Top plate for a robot's welded floor stand; 300 a year, dry indoor use.

- Below: a 250 mm square tube with 8 mm walls, welded on. Its end is 366 mm above the floor.
- Above: the robot's cast foot, 350 mm square. It rests only on four corner pads, 78 mm square. Between them its underside is 2 mm higher.
- The pads must sit 380 mm above the floor, in one plane, whatever the welding has done.
- Screws: M14, on a 296 mm square about the tube's axis.
- The foot is lifted off and must return to its place. It has two slip-fit holes for 8 mm dowels, at (110, 155) and (-110, -155) mm.
- Load: 1.5 kN m of tilt, at worst across one diagonal.

Welding pulls a plate out of flat, so the accurate work has to come afterwards. I cut the blank by plasma from 15 mm S235, weld it on, and then face, drill and ream it.

Only the pads need a true surface. Two strips, 82 mm wide along opposite edges, are faced to 14 mm. The middle stays as cut, 1 mm higher, and still clears the foot's 2 mm relief by 1 mm.

Tilt across a diagonal of 419 mm puts 3.6 kN on one screw. An M14 thread cut right through the 14 mm carries that easily, so no nuts are needed under the plate.

The dowels are pressed into blind holes, reamed 8 deep and 0.02 under size, so they stay in the stand when the foot is lifted. Four 6.8 mm holes go through the raised middle, outside the tube, and its centre has an opening of 180.

The model, in build123d:

```python
"""Pedestal top. z = 0 is its underside, on the tube's end, 366 above the floor; x and y count from the tube's axis."""

import math
from collections import namedtuple
from functools import cache
from build123d import *

LEAD_IN = 0.6  # chamfer at the mouth of each seat
DRILL_POINT, JIG_DRILL_POINT = 140, 118
PITCH = {3: 0.5, 4: 0.7, 5: 0.8, 6: 1, 8: 1.25, 10: 1.5, 12: 1.75, 14: 2}
TAP_DRILL = {3: 2.5, 4: 3.3, 5: 4.2, 6: 5, 8: 6.8, 10: 8.5, 12: 10.2, 14: 12}
CLAMP_HOLE = 6.8  # diameter of the four drain holes
UP = (0, 0, 1)
LEFT = (0, 1, 0)
FRONT = (1, 0, 0)
ON_FLOOR = (Align.CENTER, Align.CENTER, Align.MIN)
TOP_PLATE, TOP_T, LAND_W = 15, 14, 82  # thickness as cut; thickness and width of the two lands for the foot's pads, which are faced after welding
PEDESTAL_VENT = 180
FOOT_W = 350
FOOT_R = 25
FOOT_SQUARE = 296
DOWEL_D = 8
FOOT_DOWEL_AT = (110, 155)
DOWEL_PRESS = 0.02


def facing(point, out):
    """A place whose z looks along out."""
    ahead = Vector(LEFT if abs(out[0]) > 0.95 else FRONT)
    return Location(Plane(point, ahead - Vector(out) * ahead.dot(Vector(out)), out))


def corners(a, b=None):
    return [(i * a / 2, j * (b or a) / 2) for i, j in ((1, 1), (-1, 1), (-1, -1), (1, -1))]


def on_level(points, z, centre=(0, 0)):
    return [(centre[0] + u, centre[1] + v, z) for u, v in points]


def half_section(*points):
    """(radius, z) corners of a round piece."""
    with BuildSketch(Plane.XZ) as section:
        Polygon(*points, align=None)
    return section.sketch


Holes = namedtuple("Holes", "kind d depth out at")


def drilled_depth(holes):
    return holes.depth + (3 * PITCH[holes.d] if holes.kind == "tap" else 1.5)


def cut(*groups):
    """Takes groups of holes out of the part that is being built."""
    for holes in groups:
        r, deep = holes.d / 2, -holes.depth
        wall = [(r, 0), (r, deep), (0, deep)]
        if holes.kind in ("tap", "ream"):
            core, floor = (TAP_DRILL[holes.d] if holes.kind == "tap" else holes.d - 0.2) / 2, -drilled_depth(holes)
            wall = [(r, 0), (r, deep), (core, deep), (core, floor), (0, floor - core / math.tan(math.radians(DRILL_POINT / 2)))]
        if holes.kind == "blind":
            wall[-1] = (0, deep - r / math.tan(math.radians(JIG_DRILL_POINT / 2)))
        above = LEAD_IN * (holes.kind == "plug")  # a plug's countersink starts above the face
        if holes.kind in ("seat", "ream", "plug"):
            wall = [(r + LEAD_IN + above, above), (r, -LEAD_IN), *wall[1:]]
        with BuildPart(mode=Mode.PRIVATE) as tool:
            revolve(half_section((0, above), *wall), Axis.Z)
        with Locations(*[facing(p, holes.out) for p in holes.at]):
            add(tool.part, mode=Mode.SUBTRACT)


PEDESTAL_TAPS = Holes("tap through", 14, TOP_T, UP, on_level(corners(FOOT_SQUARE), TOP_T))
FOOT_DOWELS = [FOOT_DOWEL_AT, (-FOOT_DOWEL_AT[0], -FOOT_DOWEL_AT[1])]
PEDESTAL_DOWELS = Holes("ream", DOWEL_D - DOWEL_PRESS, DOWEL_D, UP, on_level(FOOT_DOWELS, TOP_T))
PEDESTAL_DRAINS = Holes("drill", CLAMP_HOLE, TOP_PLATE, UP, on_level(corners(FOOT_SQUARE, 140), TOP_PLATE))


@cache
def make_pedestal_top():
    with BuildPart() as plate:
        with BuildSketch():
            RectangleRounded(FOOT_W, FOOT_W, FOOT_R)
            Circle(PEDESTAL_VENT / 2, mode=Mode.SUBTRACT)
        extrude(amount=TOP_PLATE)
        with Locations((0, 0, TOP_T)), GridLocations(0, FOOT_W, 1, 2):
            Box(FOOT_W, 2 * LAND_W, TOP_PLATE - TOP_T, align=ON_FLOOR, mode=Mode.SUBTRACT)
        cut(PEDESTAL_TAPS, PEDESTAL_DOWELS, PEDESTAL_DRAINS)
    return plate.part


result = make_pedestal_top()
```
